Forty of these are needed a year, two for each machine. They hold a light sheet cover over a laboratory balance, one inside each long side. The cover's side wall stands on the base plate and is held from outside by two M4 screws, 200 mm apart and 6 mm above the plate. The base plate has two M4 threads for this piece, 140 mm apart, centred on the same middle and 6 mm in from the wall's inner face. Just above the plate, at least 50 mm is free inward of the wall, and the wall is 320 mm long. The cover comes off for service, so the threads must last. The only load is a knock against the cover.

The screws from the cover come in level and those into the plate go down, so a plain square bar does both jobs. I saw 12 mm bar of 6061-T6 to 240 mm, drill and tap it, and anodise it.

With 12 mm the bar's middle is 6 mm from both the wall and the plate, just where both sets of screws lie. The two 4.5 mm holes down through it keep 3.75 mm of metal each side. The M4 threads go right through, so the cover's screws always find full depth, however often they are used.

The threads are 30 mm further out than the holes, so the two never meet. A folded angle would need pressed-in nuts for the same grip.

The part in build123d (millimetres):

```python
"""Cover cleat."""

from build123d import *

CLEAT, CLEAT_L, CLEAT_DOWN, CLEAT_SIDE = 12, 240, 70, 100
CLEAR = {3: 3.4, 4: 4.5, 5: 5.5, 6: 6.6, 8: 9}
X, Y, Z = Vector(1, 0, 0), Vector(0, 1, 0), Vector(0, 0, 1)
LOW, HIGH = (Align.CENTER, Align.CENTER, Align.MIN), (Align.CENTER, Align.CENTER, Align.MAX)
CUT = Mode.SUBTRACT


def at(point, up=Z, along=None):
    """A place at point, with its z toward up and its x toward along."""
    up = Vector(up)
    return Plane(point, along if along is not None else Y if abs(up.X) > 0.9 else X, up).location


def both(half):
    return -half, half


def holes(points, d, depth, up=Z):
    """Holes that start at points, in a face that looks toward up."""
    with Locations(*[at(p, up) for p in points]):
        Cylinder(d / 2, depth, align=HIGH, mode=CUT)


with BuildPart() as cleat:
    Box(CLEAT_L, CLEAT, CLEAT, align=LOW)
    holes([(x, 0, CLEAT) for x in both(CLEAT_DOWN)], CLEAR[4], CLEAT)
    holes([(x, CLEAT / 2, CLEAT / 2) for x in both(CLEAT_SIDE)], 4, CLEAT, Y)

result = cleat.part
```
